- Covers the display of a cross trainer's console, so that sweat and fingers stay out and the figures can be read.
- Datum: centre of the display opening, which is 48 x 84 mm, in an ABS shell 2.5 mm thick.
- The shell may be recessed round the opening to take the part, which should lie flush with the outer face.
- Nearest neighbours on the face: key openings, 41.7 mm from the datum along the short side. Along the long side the face stays flat to 50 mm from the datum.
- It gets wiped with household cleaner and is sometimes knocked.
- Yearly quantity: 30,000.

A flat clear sheet does the job and needs no mould. Polycarbonate takes knocks that would crack a more brittle clear plastic, and at 0.8 mm it leaves 1.7 mm of the shell's wall under the recess.

The sheet measures 58 x 94 mm, so it laps the opening by 5 mm all round. That lap is the glue surface and the seal against sweat. It also keeps the edge 3 mm inside the flat part of the face and 12.7 mm from the key openings.

The corners have a 4 mm radius, so no sharp tip can lift when the console is wiped. There are no holes, as glue alone holds it. It is cut from sheet on a steel-rule die, a cheap tool that suits a plain outline.

The model, in FreeCAD:

```python
"""Window."""

import FreeCAD as App
import Part
from FreeCAD import Vector

WINDOW_L = 48
WINDOW_W = 84
WINDOW_LAP = 5
WINDOW_T = 0.8

length = WINDOW_L + 2 * WINDOW_LAP
width = WINDOW_W + 2 * WINDOW_LAP

box = Part.makeBox(length, width, WINDOW_T, Vector(-length / 2, -width / 2, 0))
upright_edges = [e for e in box.Edges if e.BoundBox.ZLength > WINDOW_T / 2]
result = box.makeFillet(4, upright_edges)

Part.show(result)
```
